- Anchors the end of a horizontal towel rail to a bathroom wall.
- Datum: the wall's face, on the rail's axis. The rail is a 304 stainless tube, 30 mm outside and 1.5 mm thick, and joins the plate for good.
- Behind the wall's face: up to 23 mm of tile and board, then 38 mm of timber.
- A cover slides along the rail over the plate. It has a recess 67 mm across and 2.5 mm deep, whose floor must land on the plate's rim. Inside 62 mm across, it is hollowed 2 mm deeper.
- Pull: 600 N along the rail.
- The fixings are driven from the room, beside the rail.
- 4,000 a year.

The cover sets the outline: a 66 mm disc enters its 67 mm recess, and at 3 mm thick it stands 0.5 mm proud of the recess, so the cover lands on the plate and not on the tile.

Four countersunk holes for 4 mm wood screws lie on a 52 mm circle. The heads end 30 mm from the axis, inside the 31 mm radius of the cover's hollow. Each screw takes 150 N. The plate bends over the 11 mm between rail and screws: 600 × 11/(π × 30 × 3²/6) = 47 MPa.

It is 304 stainless like the rail, so the two weld cleanly, and laser cut, which needs no tooling. The 30.3 mm bore lets the rail in. The rail stops 1 mm short of the back, and the weld fills that step from the wall side, leaving the front clear for the cover.

The model, in OpenSCAD:

```openscad
// Wall plate.

$fn = 96;

RAIL_D = 30;
SOLDER_GAP = 0.3;
PLATE_D = 66;
PLATE_T = 3;
PLATE_PCD = 52;
PLATE_SCREW = 4;
PLATE_BORE = RAIL_D + SOLDER_GAP;

eps = 0.01;

// Countersunk through hole, with its head flush at z = t
module csk_hole(d, csk_d, t) {
    r = d / 2;
    csk_r = csk_d / 2;
    // 90 degree countersink: as deep as it is wide
    rotate_extrude()
        polygon([
            [0, -eps],
            [r, -eps],
            [r, t - (csk_r - r)],
            [csk_r + eps, t + eps],
            [0, t + eps]
        ]);
}

module plate() {
    difference() {
        cylinder(h = PLATE_T, d = PLATE_D);
        translate([0, 0, -eps])
            cylinder(h = PLATE_T + 2 * eps, d = PLATE_BORE);
        for (a = [45 : 90 : 315])
            rotate([0, 0, a])
                translate([PLATE_PCD / 2, 0, 0])
                    csk_hole(PLATE_SCREW + 0.5, 2 * (PLATE_SCREW + 0.2), PLATE_T);
    }
}

plate();
```
